At each corner of a cutting table a plastic housing with a stop button stands clear of the base. This part holds the housing's steel back plate 270 mm out from the closed end of a side beam. Both neighbours are flat steel plates of a welded frame, square to the part's axis. The axis lies on the beam's vertical centre plane, 36 mm above mid-height of a 127 x 203 mm end plate. That plate has a 10 mm vent hole on the same axis, through which the beam must be able to breathe during welding.

People will lean on the housing: take 1 kN, 105 mm beyond the back plate. The housing is 262 mm wide, and its middle lies 60 mm from the part's axis, toward the outside of the table. The yearly need is 160.

A plain cantilever does this job, so it is a 270 mm length of 50.8 mm square S235 tube with a 4.76 mm wall, sawn square at both ends for welding. At the root, 1,000 N x 375 mm over a section modulus of 10,900 mm³, rounded corners allowed for, is 34 MPa, and the far end gives about 0.18 mm. The closed section also resists twisting: 1 kN on the housing's outer edge, 191 mm from the axis, adds about 10 MPa of shear.

Once both ends are welded, the tube is shut, and the side beam vents into it. A single 6.6 mm hole halfway along one wall lets the hot gas of both out. That wall faces down, so that the hole is out of sight and doesn't collect water. There is nothing else to machine.

The part in build123d (millimetres):

```python
"""Outrigger. Its origin lies on the beam's end plate; z runs out to the housing, and -y faces down."""

from collections import namedtuple
from build123d import *

X, Y, Z = Vector(1, 0, 0), Vector(0, 1, 0), Vector(0, 0, 1)
ORIGIN = (0, 0, 0)
CUT = Mode.SUBTRACT
Section = namedtuple("Section", "w h wall", defaults=[0])
LEG_FRONT = 250
LIGHT = Section(50.8, 50.8, 4.76)
RUN_END = 20
OUTRIGGER_L = LEG_FRONT + RUN_END


def plane(origin=ORIGIN, up=Z, right=None):
    """A work plane that looks along up."""
    if right is None:
        right = Y if abs(up.X) > 0.01 else X
    return Plane(origin, x_dir=right, z_dir=up)


def at(origin=ORIGIN, up=Z, right=None):
    return plane(origin, up, right).location


def pad(sketch, along, limits, mode=Mode.ADD):
    """Extrudes a sketch between limits. It is drawn in (y, z) for X, in (x, z) for Y and in (x, y) for Z."""
    base = Plane.YZ if along == X else Plane.XZ if along == Y else Plane.XY
    extrude(Pos(along * limits[0]) * (base * sketch), limits[1] - limits[0], dir=along, mode=mode)


def bar(section, along, limits):
    """A length of flat bar, or of box tube with corners of two walls' radius."""
    w, h, wall = section
    with BuildSketch() as sketch:
        if wall:
            RectangleRounded(w, h, 2 * wall)
            RectangleRounded(w - 2 * wall, h - 2 * wall, wall, mode=CUT)
        else:
            Rectangle(w, h)
    pad(sketch.sketch, along, limits)


def boss(points, way, d, length, mode=Mode.ADD):
    with Locations(*(at(p, way) for p in points)):
        Cylinder(d / 2, length, align=(Align.CENTER, Align.CENTER, Align.MIN), mode=mode)


def drill(points, way, d, depth):
    boss(points, way, d, depth, CUT)


with BuildPart() as tube:
    bar(LIGHT, Z, (0, OUTRIGGER_L))
    drill([(0, -LIGHT.h / 2, OUTRIGGER_L / 2)], Y, 6.6, LIGHT.wall)  # weld vent

result = tube.part
```
